Where the power lead enters a 220 V servo motor, a cover must close the terminals against water and touch. Heights are from the motor's flat pad, positions from its centre, front being +y; all in mm.

- Pad: 34 square, M2.5 threads at (±13.8, ±13.8).
- Seal: a flat 1.5 rubber gasket, to be squeezed to 1.15.
- Lead: 7 across, leaving forwards at height 7.4. It is already connected when the cover goes on. A rubber bush round it has a neck 8.9 across and 2.9 long, ending at y 17, and stands on the gasket.
- Inside: a plug at y −8.4, whose wires bend over at height 11.
- Room: 19 to each side, 24 high, no overhang behind the pad.
- Self-extinguishing, 105 °C, 60,000 a year.

The lead is plugged in first, so the cover cannot be threaded over it. I give the front wall a slot that is open at the bottom, and the cap drops over the bush. The slot's radius is 4.3 mm against the neck's 4.45 mm, which squeezes the rubber by 0.15 mm. Its sides open by 2° downwards, for the mould and for an easy start.

The material is flame-retardant glass-filled nylon, injection moulded with walls of about 1.9 mm. Under each screw a foot 1.15 mm high stands on the pad, so the gasket's squeeze does not depend on the screwdriver.

The hood is 16.5 mm high, which leaves the wires room to bend. Its corners are scooped out for the four screw heads. The roof is arched, with a facet on each side and a small dimple.

The model, in CadQuery:

```python
"""Power cap."""

import math
import cadquery as cq

PAD_W = 34
CAP_GAP = 1.15
CAP_DRAFT = 2
POWER_FLANGE_H = 5
POWER_HALF, POWER_END, POWER_BULGE = 15.3, 15.2, 1.2
POWER_SCOOP = 11
POWER_H, POWER_CROWN = 16.5, 1.5
POWER_FACET = 1.8  # a facet on each side leans in this far at its upper rear corner
POWER_WALL = 1.9
POWER_SCREW = 13.8
POWER_LEAD_D, POWER_LEAD_H = 7, 7.4
BUSH_WALL = 0.95
BUSH_SQUEEZE = 0.15


def tan(degrees):
    return math.tan(math.radians(degrees))


def polar(radius, degrees):
    return radius * math.cos(math.radians(degrees)), radius * math.sin(math.radians(degrees))


POWER_SCREWS = [(x * POWER_SCREW, y * POWER_SCREW) for x in (-1, 1) for y in (-1, 1)]


def scoop(radius):
    """Room for a screw head."""
    return cq.Sketch().rect(20, 20).vertices().fillet(radius).reset()


def power_plan(inset):
    half, end = POWER_HALF - inset, POWER_END - inset
    middle = POWER_SCOOP - inset + 10
    return (
        cq.Sketch()
        .arc((-half, POWER_BULGE - end), (0, -end - POWER_BULGE), (half, POWER_BULGE - end))
        .segment((half, end - POWER_BULGE))
        .arc((0, end + POWER_BULGE), (-half, end - POWER_BULGE))
        .close()
        .assemble()
        .push([(a * middle, b * middle) for a in (-1, 1) for b in (-1, 1)])
        .face(scoop(2.8 + inset), mode="s")
        .reset()
    )


def crown(inset):
    """All that lies under the power cap's arched roof."""
    radius = (POWER_END**2 + POWER_CROWN**2) / (2 * POWER_CROWN)
    return (
        cq.Workplane("YZ", origin=(0, 0, POWER_H - radius))
        .circle(radius - inset)
        .extrude(PAD_W / 2 + 1, both=True)
    )


def facet(side, inset):
    """All that lies beyond the facet on that side of the power cap; its crease climbs from the rear scoop's foot to the front scoop's top."""
    eaves = POWER_H - POWER_CROWN
    top = POWER_HALF - (eaves - POWER_FLANGE_H) * tan(CAP_DRAFT)
    foot = cq.Vector(side * POWER_HALF, -POWER_SCOOP, POWER_FLANGE_H + 1)
    front = cq.Vector(side * top, POWER_SCOOP, eaves)
    rear = cq.Vector(side * (top - POWER_FACET), -POWER_SCOOP, eaves)
    normal = ((front - foot).cross(rear - foot) * side).normalized()
    plane = cq.Plane(origin=foot - normal * inset, xDir=front - foot, normal=normal)
    return cq.Workplane(plane).rect(4 * PAD_W, 4 * PAD_W).extrude(PAD_W)


POWER_FRONT = PAD_W / 2
POWER_EXIT = cq.Plane(origin=(0, POWER_FRONT, POWER_LEAD_H), xDir=(1, 0, 0), normal=(0, 1, 0))  # z along the lead, y downward
POWER_SLOT_R = POWER_LEAD_D / 2 + BUSH_WALL - BUSH_SQUEEZE
POWER_BUSH_WALL = POWER_FRONT - POWER_END + POWER_WALL - POWER_BULGE + 0.4
POWER_FOOT = 2.9


def arch(radius, drop):
    """Round over a lead, with drafted sides down to a flat foot that far under it."""
    side, rise = polar(radius, CAP_DRAFT)
    foot = side + (drop + rise) * tan(CAP_DRAFT)
    return (
        cq.Workplane(POWER_EXIT)
        .moveTo(side, -rise)
        .lineTo(foot, drop)
        .lineTo(-foot, drop)
        .lineTo(-side, -rise)
        .threePointArc((0, -radius), (side, -rise))
        .close()
    )


def cap_block(size, radius):
    """The drafted block that a cap's flange and arch are part of."""
    return (
        cq.Workplane("XY", origin=(0, 0, CAP_GAP))
        .placeSketch(cq.Sketch().rect(*size).vertices().fillet(radius).reset())
        .extrude(POWER_H, taper=1)
    )


def power_slot():
    return arch(POWER_SLOT_R, POWER_LEAD_H).extrude(-(POWER_BUSH_WALL + 1))


def power_room():
    return (
        cq.Workplane("XY")
        .placeSketch(power_plan(POWER_WALL - 0.1))
        .extrude(POWER_H, taper=CAP_DRAFT)
        .intersect(crown(POWER_WALL))
        .cut(facet(-1, POWER_WALL))
        .cut(facet(1, POWER_WALL))
    )


def at_screws(bottom, top, height):
    """A cone at each screw."""
    return cq.Workplane("XY").pushPoints(POWER_SCREWS).eachpoint(cq.Solid.makeCone(bottom, top, height))


hood = (
    cq.Workplane("XY", origin=(0, 0, POWER_FLANGE_H - 1))
    .placeSketch(power_plan(0))
    .extrude(POWER_H, taper=CAP_DRAFT)
    .intersect(crown(0))
    .cut(facet(-1, 0))
    .cut(facet(1, 0))
    .faces(">Z")
    .edges()
    .fillet(0.4)
)

# the flange, and the arch that the bush bears on
flange = (
    cq.Workplane("XY")
    .box(2 * PAD_W, 2 * PAD_W, POWER_FLANGE_H, centered=(True, True, False))
    .union(arch(POWER_SLOT_R + 1.8, POWER_LEAD_H).extrude(-POWER_BUSH_WALL))
)
cap = (
    cap_block((PAD_W, PAD_W), 1.5)
    .intersect(flange)
    .edges()
    .filter(
        lambda edge: abs(edge.Center().z - POWER_FLANGE_H) < 1e-4
        and (abs(edge.Center().x) > POWER_SCOOP or edge.Center().y < 0)
    )
    .fillet(0.4)
    .union(hood)
    .union(at_screws(POWER_FOOT - 0.05, POWER_FOOT, CAP_GAP))  # feet that limit the gasket's squeeze
    .cut(power_room())
    .cut(power_slot())
    .cut(at_screws(3 / 2, 2.8 / 2, POWER_FLANGE_H))
    .cut(cq.Workplane("XY", origin=(0, 0, POWER_H + 0.9)).sphere(1.2))  # dimple in the crown
)

result = cap
```
